The battery of a six-motor drone rides on this part: up to 210 x 95 x 65 mm, pressing with 107 N at full thrust. Positions are from the frame's centre, front toward -y.

It stands on M3 posts, 5 mm across, at (±19.5, -82), (±65, ±31) and (±27.5, 77.5), screwed from above. Four strap bars stand on top, held by M3 screws from above at x ±56.5, y ±32.5 and ±64.5. Straps are 20 to 25 mm wide and pull 100 N; some users will want to pass them round the deck itself.

Two upright 2.5 mm camera plates end under it at (±11, -84), with tabs 15 mm long in y and 1.15 mm high. The top must stay closed over them. The battery's lead drops at the rear.

Propellers sweep 127 mm round motors at radius 275, every 60° from +x. Stay 20 mm clear of them. Make it light; 800 a year.

A pack 210 mm long sets the length, so the deck is about 211 x 145 mm, routed from 2 mm carbon-epoxy sheet. Its front corners come nearest to the propellers, and clear them by about 30 mm. A recess at the rear lets the battery's lead turn down.

The camera tabs enter blind pockets 1.3 mm deep, which leave 0.7 mm of closed skin above. The pockets are 2.65 mm wide with a 0.5 mm lead-in, so they find the tabs as the deck comes down. Their round ends lie beyond the tabs' square corners.

Four slots, 31 x 3.5 mm, take straps that go round the deck. The plate outside them narrows to under 4 mm, so a hard-drawn strap belongs on the bars. Their screws enter press nuts in eight 4.2 mm holes, and the posts' screws pass 3.2 mm holes. Both are only deburred, to keep their seats. The outline and the strap slots are chamfered 0.3 mm, to spare the straps.

On the bare deck the battery would lie on the screw heads of the four front and rear posts, which stand 1.65 mm above it and can dent the cells. So two strips of firm rubber, 175 x 24 x 3 mm, are glued on top, from y -90 to 85 and from x 11.5 to 35.5 on either side, with 8 mm holes round these heads. They hold the battery about 1.3 mm clear of the heads, and leave the strap bars free. Together they weigh about 30 g; a pad as wide as the battery would weigh twice that.

CAD program (build123d, mm):

```python
"""Deck."""

from build123d import *

PLATE_T = 2.5  # thickness of the camera plates
DECK_T = 2
EDGE = 0.3  # chamfer round the outline and the strap slots
SEAT_EDGE = 0.1  # fastener holes are only deburred, which leaves heads, nuts and posts their seat
SCREW_HOLE = 3.2
NUT_HOLE = 4.2
MIDDLE_FRONT = 99.5
DECK_RECESS = (28, 86.5)
DECK_REAR_EAR = (42.5, 102.5)
DECK_REAR_CORNER = (67, 88)
DECK_WAIST = (68.5, 64)
DECK_FLANK = (72.5, 40)
DECK_FRONT_CORNER = (68, -96)
DECK_FRONT_EAR = (46, -111)
DECK_CORNER_R, DECK_SIDE_R = 6, 40
STRAP_SLOT_X, STRAP_SLOT_Y, STRAP_SLOT_L, STRAP_SLOT_W = 63, 51, 31, 3.5
FRONT_POST, SIDE_POST, REAR_POST = (19.5, -82), (65, 31), (27.5, 77.5)  # 3 mm rubber strips, glued on top, keep the battery off the front and rear screw heads
BAR_PITCH = 32
UPPER_BAR = (56.5, 48.5)
CAMERA_GAP = 19.5  # for a 19 mm micro camera
CAMERA_TAB_Y = -84
UPPER_TAB_L = 15
POCKET_PLAY, POCKET_LEAD, POCKET_DEPTH = 0.15, 0.5, 1.3  # blind, in the deck's underside


def both_sides(x, y):
    return [(x, y), (-x, y)]


def four_corners(x, y):
    return [(x, y), (-x, y), (-x, -y), (x, -y)]


def bar_ends(bars):
    return [(x, y + way * BAR_PITCH / 2) for x, y in bars for way in (-1, 1)]


POSTS = both_sides(*FRONT_POST) + four_corners(*SIDE_POST) + both_sides(*REAR_POST)
STRAP_SLOTS = four_corners(STRAP_SLOT_X, STRAP_SLOT_Y)
UPPER_BARS = four_corners(*UPPER_BAR)
UPPER_BAR_HOLES = bar_ends(UPPER_BARS)
CAMERA_TABS = both_sides((CAMERA_GAP + PLATE_T) / 2, CAMERA_TAB_Y)


def corners_at(sketch, points):
    """The sketch's corners that lie at these points."""
    return [sketch.vertices().sort_by_distance(point)[0] for point in points]


def face_edges(part):
    """All edges of a plate's two faces."""
    faces = part.faces().sort_by(Axis.Z)
    return faces[0].edges() + faces[-1].edges()


def mouths(face, points):
    """The edges of a face's openings that lie at these points."""
    return [edge for point in points for edge in face.inner_wires().sort_by_distance(point)[0].edges()]


def drill(points, diameter, thickness, edge=EDGE):
    """Through holes in the piece that is being built, chamfered at both mouths."""
    for face in (Plane.XY.offset(thickness), Plane.XY.reverse()):
        with Locations(*[Location(Plane((x, y, face.origin.Z), z_dir=face.z_dir)) for x, y in points]):
            CounterSinkHole(diameter / 2, diameter / 2 + edge, thickness, 90)


flank = [DECK_WAIST, DECK_FLANK, (DECK_FLANK[0], -DECK_FLANK[1]), (DECK_WAIST[0], -DECK_WAIST[1])]
rear, front = [DECK_RECESS, DECK_REAR_EAR, DECK_REAR_CORNER], [DECK_FRONT_CORNER, DECK_FRONT_EAR]
right = rear + flank + front
left = [(-x, y) for x, y in reversed(right)]
with BuildPart() as deck:
    with BuildSketch() as outline:
        with BuildLine():
            Polyline(*reversed(left + right))
            ThreePointArc(left[0], (0, -MIDDLE_FRONT), right[-1])
        make_face()
        fillet(corners_at(outline, [p for corner in rear + front for p in both_sides(*corner)]), DECK_CORNER_R)
        fillet(corners_at(outline, [p for corner in flank for p in both_sides(*corner)]), DECK_SIDE_R)
        with Locations(*STRAP_SLOTS):
            SlotOverall(STRAP_SLOT_L, STRAP_SLOT_W, rotation=90, mode=Mode.SUBTRACT)
    extrude(amount=DECK_T, dir=(0, 0, 1))
    chamfer(face_edges(deck), EDGE)
    with BuildSketch(), Locations(*CAMERA_TABS):
        SlotCenterToCenter(UPPER_TAB_L, PLATE_T + POCKET_PLAY, rotation=90)
    extrude(amount=POCKET_DEPTH, mode=Mode.SUBTRACT)
    chamfer(mouths(deck.faces().sort_by(Axis.Z)[0], CAMERA_TABS), POCKET_LEAD)
    drill(UPPER_BAR_HOLES, NUT_HOLE, DECK_T, SEAT_EDGE)
    drill(POSTS, SCREW_HOLE, DECK_T, SEAT_EDGE)

result = deck.part
```
